Design the body that joins a camera to an alignment microscope and holds the lens that forms its picture. Two such microscopes stand upright side by side.

Datum: the top face of the prism block below, on the optical axis.

- Prism block: an M32 × 0.75 thread, 9 mm deep, in a top face 40 mm wide. A glass cube lies 14 mm below the face.
- Lens: 25 mm across, 6 mm thick, focal length 120 mm, flat side toward the camera. Parallel light reaches it from below.
- Camera: 80 g, with a female C-mount thread (25.4 mm × 0.794 mm) 6 mm deep. Its sensor lies 17.5 mm behind its front face.
- The two optical axes come as close as 46 mm, and the bodies must not touch.
- Stray light must not reach the sensor.
- Clean room at 22 ±1 °C.
- Yearly need: 24.

The focal length sets the length. With the flat side toward the camera, a 6 mm lens of refractive index 1.5 takes up 6 / 1.5 = 4 mm of the 120 mm, so parallel light comes to a focus 116 mm from the flat face. The sensor lies 17.5 mm behind the camera's seat, so the seat is 116 − 17.5 = 98.5 mm from the flat face. At a round 100 mm the sensor would lie 1.5 mm beyond the focus and the picture would be blurred.

Every working surface is round about one axis, so the tube is turned from 6061 bar. Black anodising cuts reflections inside.

The lens sits in a 25.1 mm recess at the lower end, against the step to the 20 mm bore. The recess opens downward, so the lens is glued in at its rim. The recess is 7 mm deep, so the 6 mm lens stays inside it, 8 mm clear of the cube. The M32 spigot around it is also 7 mm long and cannot bottom in the 9 mm thread.

An outside diameter of 36 mm leaves a seat 2 mm wide around the M32 thread to square the tube on its block, and 10 mm of air between the tubes at their closest. The C-mount end is 4 mm long, so the camera seats on the tube's top face. Both threads end in a relief groove, so both shoulders close fully.

CAD program (FreeCAD, mm):

```python
"""Scope tube."""

import FreeCAD as App
import Part
from FreeCAD import Vector

TUBE_THREAD = (32, 0.75)
C_MOUNT = (25.4, 0.794)
SCOPE_TUBE_D, SCOPE_TUBE_L = 36, 98.5  # this length puts the sensor in the lens's focus


def turned(corners):
    """Revolves corners (r, z) about z."""
    points = [Vector(u, 0, v) for u, v in corners]
    profile = Part.Face(Part.makePolygon(points + points[:1]))
    return profile.revolve(Vector(0, 0, 0), Vector(0, 0, 1), 360)


r, top, spigot, mount = SCOPE_TUBE_D / 2, SCOPE_TUBE_L, TUBE_THREAD[0] / 2, C_MOUNT[0] / 2
# C-mount at the top
tube = turned([(12.55, -7), (spigot, -7), (spigot, -1.5), (spigot - 0.6, -1.5), (spigot - 0.6, 0), (r, 0), (r, top), (mount - 0.6, top), (mount - 0.6, top + 1.2),
               (mount, top + 1.2), (mount, top + 4), (10, top + 4), (10, 0), (12.55, 0)])

result = tube
Part.show(result)
```
